On a soldering robot's tip cleaner, an air nozzle is held by a clamp that must slide and swivel on an upright post. Design the post. It stands on a flat foot plate 5 mm thick, which can be reached from below before it is screwed flat to the cleaner's lid. The heads of its two screws stand 1.7 mm above it, 10 mm to either side of the post's centre, and the nozzle slopes down over the lid's front edge, which it clears by 5 mm in height; the clamp is 13 mm across with an 8.1 mm cross bore, and its centre is normally 21 mm above the plate. A snagged hose may pull sideways with 50 N at the clamp. Hot flux spatters the area. We need 200 a year.

The clamp's bore calls for 8 mm bar. Ground stainless already has the size and finish that let a clamp slide and turn, and it stands up to flux, so the bar is only cut, faced and tapped.

The length is 29 mm. With the clamp at its normal height, 1.5 mm of post shows above it, and there are 14.5 mm below. The plate's screw heads take 1.7 mm of that, so the clamp itself could come down 12.8 mm; but the nozzle as set meets the lid's front edge after about 5 mm, and that is the real room for lowering it.

One M4 thread in the lower end takes a countersunk screw, flush under the foot plate, so nothing above the plate's own screw heads stands beside the post to stop the clamp from turning. A 12 mm screw leaves 7 mm in the post, and the thread is cut 9 mm deep.

A 50 N pull gives 50 × 21 = 1,050 N mm at the foot. The drilled section there has a modulus of 47 mm³, so the stress is about 22 MPa.

CAD program (OpenSCAD, mm):

```openscad
// Nozzle post. z = 0 is the underside of the 5 mm foot plate, so the post starts at z = 5.

$fn = 96;

NOZZLE_POST_D = 8;
NOZZLE_UP = 26;
FOOT = 5;
PITCH = 0.7;  // M4
eps = 0.01;

// A post about z with chamfered ends.
module post(d, span, edge = 0.3) {
    z0 = span[0];
    z1 = span[1];
    r = d / 2;
    rotate_extrude()
        polygon([[0, z0], [r - edge, z0], [r, z0 + edge], [r, z1 - edge], [r - edge, z1], [0, z1]]);
}

// A blind tapped hole, up from z = 0, for a thread of that length, with the tap's and the drill's run-out.
module tapped(d, length, pitch) {
    depth = ceil(length + 1.5 * pitch);
    translate([0, 0, -eps]) {
        cylinder(d = d, h = depth + eps);
        cylinder(d = d - pitch, h = depth + ceil(2 * pitch) + eps);
    }
}

difference() {
    post(NOZZLE_POST_D, [FOOT, NOZZLE_UP + 8]);
    translate([0, 0, FOOT]) tapped(4, 7, PITCH);
}
```
